We want a guard on the side of a drone's arm, next to its folding joint, to take knocks when the aircraft is handled and packed.

The arm is a painted aluminium tube, 45 mm high with 2.5 mm corner radii and a 1.5 mm wall. Measure from the tube's inner end, at mid-height: an M3 thread lies 13 mm along, in a plug behind the wall. The plug's own wall is 4.35 mm thick after a 0.15 mm gap, and a power cable runs behind it. That screw also helps to hold tube and plug together, so it should use the plug's full thread without reaching the cable. Inward of the tube's end stands the wider joint fitting.

Outdoors, salt spray, 0 to 40 °C. Make 400 a year.

The screw sets the thickness. An M3 x 8 passes a 2 mm guard, the 1.5 mm tube wall and the 0.15 mm gap, which leaves 4.35 mm: exactly the plug's wall. A thicker guard would lose thread with this screw, and a thinner one would push its tip towards the cable.

The guard is a plate 30 mm long and 38 mm high, inside the tube's 40 mm flat, so it lies flat and does not ride on the corner radii. It starts 2 mm from the tube's end, clear of the fitting, and its middle lies 4 mm outboard of the 3.4 mm screw hole.

Corners are rounded to 4 mm and the outer edge has a 0.6 mm chamfer, so that straps and sleeves slide off. A plain hole would spoil this: a button head stands 1.65 mm proud of the guard, and knocks and straps would meet it first. So the hole has a 90° countersink, 6.8 mm across at the outer face, in which a countersunk M3 x 8 lies flush. That screw's length includes its head, so it reaches just as far into the plug. PA12 is tough and does not rust. Printed in powder, many fit in one build, and 400 a year do not have to pay for a mould.

CAD program (CadQuery, mm):

```python
"""Bumper. The origin is the screw hole's axis on the tube's surface; X runs outboard, Z away from the tube.
FITTING_L, TUBE_END and BUMPER_X count from the joint's face, 25 mm inward of the tube's inner end."""

import cadquery as cq

FITTING_L = 25
TUBE_END = 256
PLUG_SCREW_IN = 13
BUMPER_L, BUMPER_H, BUMPER_T, BUMPER_X = 30, 38, 2, 42
CLEAR = {3: 3.4, 4: 4.5, 5: 5.5}  # clearance holes
COUNTERSINK_D = 6.8
PLUG_SCREW_XS = (FITTING_L + PLUG_SCREW_IN, TUBE_END - PLUG_SCREW_IN)

bumper = (
    cq.Workplane("XY")
    .center(BUMPER_X - PLUG_SCREW_XS[0], 0)
    .rect(BUMPER_L, BUMPER_H)
    .extrude(BUMPER_T)
    .edges("|Z")
    .fillet(4)
    .faces(">Z")
    .edges()
    .chamfer(0.6)
    .faces(">Z")
    .workplane(origin=(0, 0, BUMPER_T))
    .cskHole(CLEAR[3], COUNTERSINK_D, 90)  # ISO 10642 M3 x 8, flush
)

result = bumper
```
